Design the upright that takes the screw thrust of a welding slide and carries its motor bracket; 100 a year. Datum: x from mid-plane toward the motor, z from the foot. A flange bearing (27 H7 mouth, two M6 bolts 48 mm apart on a level line, 10.5 mm deep) seats at x -7.5, centred on y 0, z 22. Through it runs a screw with a 16 mm sleeve and, from x 0.5 to 6.5, a lock nut 20.8 mm over corners, tightened by box spanner. Two 16 h6 shafts at y ±42.5, z 22 enter from -x and end at x 6.5, with a groove for locking at x -0.5. The bracket seats at x 7.5, with a 30 mm spigot 5 mm long, bored 24 mm to clear the lock nut, and four M5 screws on 45 x 25 mm about the screw. The base, 10 mm thick, offers at x 0 5 mm pins at y ±35, 7 mm proud, and M6 threads at y ±57 for screws 45 mm long. Thrust reaches 1.1 kN.

Screw and shafts must run parallel, so the bearing's spigot (26.98 x 1.5 mm) and both shaft bores are finished in one set-up. The motor register follows from the other side. The plate is milled from aluminium 6061-T6, 15 mm thick, and anodised with the bores masked.

The register is 30 mm across and 8 mm deep. That is more than the spigot's 5 mm, because it also sinks the lock nut and admits its spanner. An 18 mm hole clears the sleeve by 1 mm all round.

The shaft bores stop at a 1 mm lip, which sets the shafts' position. A 12 mm hole in the lip lets air out, and a drift in. M5 threads from above take the locking screws.

The plate drops onto its pins: one round seat of 5.02 mm, and one slot 1 mm longer across the slide for pitch error. Thrust loads the two M6 base screws with 1,100 x 22 / 7.5 = 3.2 kN together, against 13 kN of clamping at 8 N m.

The part in CadQuery (millimetres):

```python
"""Drive plate. At the input end. The shafts stop in it, and its +x face takes the host's motor bracket."""

import cadquery as cq

AXIS_Z = 32  # height of the screw and of both shafts over the underside of the base; PLATE_AXIS counts from the plate's foot
SHAFT_SPAN = 85
EDGE = 0.3  # broken edges
LEAD_IN = 0.5  # chamfer at bores and shaft ends
CORNER_R = 0.5  # the plate's four corners, seen along x
BASE_T = 10
M6, M6_CLEAR = 6, 6.6  # ISO 273 medium
M5 = 5
M5_CORE = 4.2
PLATE_T, PLATE_W, PLATE_H = 15, 127, 41.5
PLATE_AXIS = AXIS_Z - BASE_T
CAP_SPAN = 114
CAP_BORE_D, CAP_BORE_DEPTH = 11, 5.8  # takes an ISO 4762 M6 head, and keeps the screw's tip inside the base
SCREW_CLEAR = 18  # the ball screw's way through the plate
DOWEL_SPAN = 70
DOWEL_SLIP_D, DOWEL_SLIP_DEPTH = 5.02, 8.5  # F7 in the plate
DOWEL_SLOT = 1  # one of the two seats is so much wider across the slide, which takes up the pins' pitch error
DOWEL_DRILL_D, DOWEL_DRILL_DEPTH = 4.8, 9.5
SPIGOT_H, SPIGOT_PLAY = 1.5, 0.02  # centres the bearing's housing, and is cut in one setting with the shaft bores
SHAFT_LIP, SHAFT_VENT_D = 1, 12  # the shafts stop on a lip in the drive plate, whose hole lets air out and a drift in
REGISTER_D, REGISTER_DEPTH = 30, 8  # also takes the lock nut and its box spanner
MOTOR_Y, MOTOR_Z, MOTOR_TAP_DEPTH, MOTOR_DRILL_DEPTH = 45, 25, 9, 11.5
SHAFT_D = 16
UNIT_BOLT_SPAN = 48
UNIT_MOUTH_D = 27  # ordered bored H7, true to the insert's seat


def pair(span):
    return (-span / 2, span / 2)


def along(x, way=1, z=PLATE_AXIS):
    """A workplane whose z axis lies along the slide (way: toward the input or away), and whose y axis points up."""
    return cq.Workplane(cq.Plane(origin=(x, 0, z), xDir=(0, way, 0), normal=(way, 0, 0)))


MOTOR_HOLES = [(y, z) for y in pair(MOTOR_Y) for z in pair(MOTOR_Z)]


def plate_body():
    """The plate before its shaft bores, motor seat and dowel seats are cut. It stands on z = 0, and carries its bearing on the -x face."""
    face = PLATE_T / 2
    top = cq.Workplane("XY", origin=(0, 0, PLATE_H))
    plate = (
        cq.Workplane("XY")
        .box(PLATE_T, PLATE_W, PLATE_H, centered=(True, True, False))
        .edges("|X")
        .fillet(CORNER_R)
        .faces("<X or >X")
        .edges()
        .chamfer(EDGE)
    )
    plate = (
        plate.copyWorkplane(along(-face, -1))
        .circle((UNIT_MOUTH_D - SPIGOT_PLAY) / 2)
        .extrude(SPIGOT_H)
        .faces("<X")
        .edges()
        .chamfer(EDGE)
    )
    plate = (
        plate.copyWorkplane(along(-face - SPIGOT_H, -1))
        .pushPoints([(0, 0)])
        .cskHole(SCREW_CLEAR, SCREW_CLEAR + 2 * LEAD_IN, 90, PLATE_T + SPIGOT_H)
    )
    for way in (-1, 1):
        plate = (
            plate.copyWorkplane(along(way * face, way))
            .pushPoints([(y, 0) for y in pair(UNIT_BOLT_SPAN)])
            .cskHole(M6, M6 + 2 * EDGE, 90, PLATE_T)  # tapped M6 for the bearing bolts
        )
    caps = [(0, y) for y in pair(CAP_SPAN)]
    return (
        plate.copyWorkplane(top)
        .pushPoints(caps)
        .cboreHole(M6_CLEAR, CAP_BORE_D, CAP_BORE_DEPTH)
        .copyWorkplane(top)
        .pushPoints(caps)
        .cskHole(CAP_BORE_D, CAP_BORE_D + 2 * EDGE, 90, CAP_BORE_DEPTH)
        .copyWorkplane(top)
        .pushPoints([(0, y) for y in pair(SHAFT_SPAN)])
        .cskHole(M5, M5 + 2 * EDGE, 90, PLATE_H - PLATE_AXIS)  # tapped M5 for the set screws
    )


face, plate = PLATE_T / 2, plate_body()

shafts = [(y, 0) for y in pair(SHAFT_SPAN)]
plate = (
    plate.copyWorkplane(along(-face, -1))
    .pushPoints(shafts)
    .cskHole(SHAFT_D, SHAFT_D + 2 * LEAD_IN, 90, PLATE_T - SHAFT_LIP)
    .copyWorkplane(along(-face, -1))
    .pushPoints(shafts)
    .hole(SHAFT_VENT_D)
)

plate = (
    plate.copyWorkplane(along(face))
    .pushPoints([(0, 0)])
    .cskHole(REGISTER_D, REGISTER_D + 2 * LEAD_IN, 90, REGISTER_DEPTH)
    .copyWorkplane(along(face))
    .pushPoints(MOTOR_HOLES)
    .cskHole(M5, M5 + 2 * EDGE, 90, MOTOR_TAP_DEPTH)  # tapped M5
    .copyWorkplane(along(face))
    .pushPoints(MOTOR_HOLES)
    .hole(M5_CORE, MOTOR_DRILL_DEPTH)
)

underside = cq.Workplane(cq.Plane(origin=(0, 0, 0), xDir=(-1, 0, 0), normal=(0, 0, -1)))
plate = (
    plate.copyWorkplane(underside)
    .pushPoints([(0, y) for y in pair(DOWEL_SPAN)])
    .hole(DOWEL_DRILL_D, DOWEL_DRILL_DEPTH)
    .copyWorkplane(underside)
    .pushPoints([(0, -DOWEL_SPAN / 2)])
    .cskHole(DOWEL_SLIP_D, DOWEL_SLIP_D + 2 * LEAD_IN, 90, DOWEL_SLIP_DEPTH)
)
for width, depth, taper in ((DOWEL_SLIP_D, DOWEL_SLIP_DEPTH, 0), (DOWEL_SLIP_D + 2 * LEAD_IN, LEAD_IN, 45)):  # the slot and its lead-in
    slot = (
        cq.Workplane("XY", origin=(0, DOWEL_SPAN / 2, 0))
        .slot2D(DOWEL_SLOT + width, width, 90)
        .extrude(depth, taper=taper)
    )
    plate = plate.cut(slot)

result = plate
```
